On top of a sprung, hollow spline shaft sits a head that lets air in and stops the shaft's downward travel. Taking its lower face as datum, the shaft's shoulder meets that face and its end, 5 m6 with a 2 mm bore, rises 7 mm into the head, while the guide below offers a flat ring, 12.6 mm inside and 19 mm outside, for the head to land on with 1.3 N of spring and weight. An elbow fitting with an M5 thread 4 mm long and a 5 x 1 mm O-ring screws in on the axis from above, its seat no higher than 18 mm, a post stands 14 mm from the axis, the air is at -80 to +100 kPa, and 1,600 a year are wanted.

The head must reach past the guide's 12.6 mm opening, so I take hexagon bar of 14 mm across flats. With its edges chamfered, the lower face is 13.8 mm across and lands on a ring 0.6 mm wide, ample for 1.3 N. The hexagon also gives a spanner something to hold while the elbow is screwed in.

From below, a seat reamed to 4.98 H7 runs 7.3 mm deep, so the shaft's end presses in up to its shoulder. From above comes an M5 thread that ends 5.5 mm below the top face, 4.7 mm of it left under a 7.4 mm recess, 0.8 mm deep, which squeezes the O-ring by a fifth. A 4.2 mm hole joins the two. Seat and thread need 8 and 5.5 mm, which makes the head 14 mm long and keeps it under the 18 mm limit.

It is turned from 6061, since it rides on the sprung side, where weight adds to the landing force.

The model, in CadQuery:

```python
"""Inlet head."""

import math

import cadquery as cq

PORT_D = 5
PORT_CORE = 4.2
SEAL_DEPTH = 0.8
RECESS_D = 7.4
PRESS = 0.02  # a hole for a pressed m6 pin or shaft is reamed so much under size
SPLINE_END_D = 5
SEAT_D, SEAT_L, SEAT_CORE, SEAT_DRILLED, SEAT_BREAK = SPLINE_END_D - PRESS, 7.3, 4.8, 8, 0.2  # for the shaft's ends
HEAD_AF, HEAD_CORNERS, HEAD_FACE_D, HEAD_CHAMFER, HEAD_L = 14, 16.4, 13.8, 0.7, 14
PORT_THREAD = 5.5


def section(*points):
    """Half the section of a round piece, from (diameter, z) corners."""
    return cq.Workplane("XZ").polyline([(d / 2, z) for d, z in points]).close()


def hexagon(across_flats, z=0):
    return cq.Workplane("XY", origin=(0, 0, z)).polygon(6, across_flats / math.cos(math.pi / 6))


def shaft_seat(z, way):
    """Half the section of the reamed seat for an end of the spline shaft, from the face at z inward."""
    corners = [(0, 0), (SEAT_D + 2 * SEAT_BREAK, 0), (SEAT_D, SEAT_BREAK), (SEAT_D, SEAT_L), (SEAT_CORE, SEAT_L), (SEAT_CORE, SEAT_DRILLED), (0, SEAT_DRILLED)]
    return section(*[(d, z + way * depth) for d, depth in corners])


head = (
    section((0, 0), (HEAD_FACE_D, 0), (HEAD_CORNERS, HEAD_CHAMFER), (HEAD_CORNERS, HEAD_L - HEAD_CHAMFER), (HEAD_FACE_D, HEAD_L), (0, HEAD_L))
    .revolve(360, (0, 0, 0), (0, 1, 0))
    .intersect(hexagon(HEAD_AF).extrude(HEAD_L))
    .cut(shaft_seat(0, 1).revolve(360, (0, 0, 0), (0, 1, 0)))
)
head = (
    head.copyWorkplane(cq.Workplane("XY", origin=(0, 0, HEAD_L)))
    .cboreHole(PORT_CORE, RECESS_D, SEAL_DEPTH)
    .copyWorkplane(cq.Workplane("XY", origin=(0, 0, HEAD_L)))
    .hole(PORT_D, PORT_THREAD)
)

result = head
```
